- Two a year: a blue domed ear for each side of a robot head. It hides the screws beneath and must pull off by hand, at about 20 N, to reach them.
- Datum: the ear's axis, 68 mm out from the head's upright centre line.
- The cheek is round about that centre line. Its radius is 58 mm at 47 mm below the axis, 67.5 at 3 below and 72.5 at 60 above.
- To be hidden: a pivot screw 15 mm below the axis, in a hole 7.8 mm across, and a 22 × 11 mm recess on the axis.
- The cheek offers two slots, 2.9 × 8.6 mm, centred 15.15 mm ahead of and behind the axis, with flared mouths. Behind each is a ledge 5.5 mm inside the datum.
- The head may not be wider than 200 mm.
- Indoor use, handled by volunteers.

The pivot hole's far edge is 15 + 3.9 = 18.9 mm from the axis. A dome 41 mm across with a 1.6 mm wall just covers it. It stands 20.5 mm proud, so the head is 177 mm over both ears.

The rim is cut to the cheek's own curve, so it closes all round on a surface that both bends and leans.

Two snap arms use the slots, which leaves no visible screw. Each is 1.5 mm thick and 8 wide, and flexes over about 11 mm. Its 0.8 mm barb strains it by 1.5 × 1.5 × 0.8 / 11² = 1.5 %, which nylon takes repeatedly. The holding side of the barbs slopes at 45°, so a firm pull frees them. The tips taper 1.5 mm a side to find the slots blind.

I sinter it in PA12 and dye it blue. It is printed on its side so that the arms bend along the layers.

The part in FreeCAD (millimetres):

```python
"""Ear."""

import math
import FreeCAD as App
import Part
from FreeCAD import Vector

TANK = [(30, -94), (47, -76), (58, -47), (67.5, -3), (72.5, 60)]
VALLEY = [(73, 85), (72.5, 105), (67, 120), (54, 126), (30, 127), (9, 127)]
LOBE = [(74, 85), (75.5, 104), (74.5, 125), (66, 137), (50, 135), (30, 130), (9, 127)]
LOBES, LOBE_FLAT, LOBE_HALF = 4, 4, 20
EAR_R, EAR_D = 68, 41
EAR_WALL, SNAP_X, SNAP_T, SNAP_W, SNAP_BARB, SNAP_CATCH, SNAP_NOSE, SNAP_ROOT = 1.6, 15, 1.5, 8, 0.8, 62.5, 3.5, 5.5
SNAP_TAPER = 1.5
SIDES = (1, -1)
X, Z = Vector(1, 0, 0), Vector(0, 0, 1)


def polar(length, angle, start=(0, 0)):
    return (start[0] + length * math.cos(math.radians(angle)), start[1] + length * math.sin(math.radians(angle)))


def radial(turn, r, z):
    """On the head's wall: z outward, y up."""
    return App.Placement(Vector(), App.Rotation(Z, turn)) * App.Placement(Vector(0, -r, z), App.Rotation(X, 90))


def spline(points, **conditions):
    curve = Part.BSplineCurve()
    curve.interpolate(Points=points, **conditions)
    return curve


def meridians():
    upright, inward = Vector(0.03, 1, 0), Vector(-1, 0, 0)
    flank = spline([Vector(*p) for p in TANK], InitialTangent=Vector(*polar(1, 35)), FinalTangent=upright)
    return flank, *[spline([Vector(*p) for p in (TANK[-1], *rows)], InitialTangent=upright, FinalTangent=inward) for rows in (VALLEY, LOBE)]


def point_along(curve, share):
    """The point at a share of the curve's length."""
    return curve.value(curve.parameterAtDistance(share * curve.length(), curve.FirstParameter))


def skin_point(step, turn, flank, valley, lobe):
    """step runs from -1 at the chin to 0 above the eyes and 1 at the crown, where valley and lobe blend."""
    if step <= 0:
        p = point_along(flank, 1 + step)
    else:
        low, high = point_along(valley, step), point_along(lobe, step)
        aside = low.x * math.sin(math.radians(2 * abs(math.remainder(turn, 360 / LOBES)))) / 2
        fade = min(max((aside - LOBE_FLAT) / (LOBE_HALF - LOBE_FLAT), 0), 1)
        p = low + (high - low) * math.cos(fade * math.pi / 2) ** 2
    return Vector(*polar(p.x, turn - 90), p.y)


def tank():
    """The tank as one lofted solid."""
    flank_rings, crown_rings, spokes, start = 14, 20, 72, 245
    steps = [k / flank_rings - 1 for k in range(flank_rings)] + [k / crown_rings for k in range(crown_rings + 1)]
    curves = meridians()
    parameters = [float(k) for k in range(spokes + 1)]
    sections = []
    for step in steps:
        ring = [skin_point(step, start + k * 360 / spokes, *curves) for k in range(spokes)]
        sections.append(Part.Wire([spline(ring, PeriodicFlag=True, Parameters=parameters).toShape()]))
    return Part.makeLoft(sections, True, False, False, 8)


def dome(radius):
    """A half ball on a cylinder that reaches 8 mm down."""
    ball = Part.makeSphere(radius, Vector(), Z, 0, 90, 360)
    return ball.fuse(Part.makeCylinder(radius, 8, Vector(0, 0, -8)))


def prism(points, direction):
    return Part.Face(Part.makePolygon([*points, points[0]])).extrude(direction)


r, catch = EAR_D / 2, SNAP_CATCH - EAR_R + 0.1
head = tank()
head.Placement = App.Placement(Vector(0, 0, 0.05), App.Rotation()) * radial(90, EAR_R, 0).inverse()
outer = SNAP_X + SNAP_T
in_wall = r - 0.6 * EAR_WALL

ear = dome(r).cut(dome(r - EAR_WALL))
ear = ear.cut(head)  # the rim follows the cheek

# snap arms; their 45 degree barbs let go at 20 N
profile = [(SNAP_X, catch - SNAP_NOSE), (outer - 0.3, catch - SNAP_NOSE), (outer + SNAP_BARB, catch - SNAP_BARB - 0.4),
           (outer + SNAP_BARB, catch - SNAP_BARB), (outer, catch), (outer, SNAP_ROOT), polar(in_wall, 20), (SNAP_X, math.sqrt(in_wall**2 - SNAP_X**2))]
arm = prism([Vector(x, -SNAP_W / 2, z) for x, z in profile], Vector(0, SNAP_W, 0))
root = Vector(outer, 0, SNAP_ROOT)
arm = arm.makeFillet(1, [e for e in arm.Edges if e.CenterOfMass.distanceToPoint(root) < 0.01])
for k in SIDES:  # the tips taper, and find their slots from 1.5 mm aside
    tip = [Vector(0, k * SNAP_W / 2, catch - SNAP_BARB - 0.4), Vector(0, k * SNAP_W / 2, catch - SNAP_NOSE), Vector(0, k * (SNAP_W / 2 - SNAP_TAPER), catch - SNAP_NOSE)]
    arm = arm.cut(prism(tip, Vector(outer + SNAP_BARB, 0, 0)))

result = ear.multiFuse([arm, arm.mirror(Vector(), X)]).removeSplitter()
Part.show(result)
```
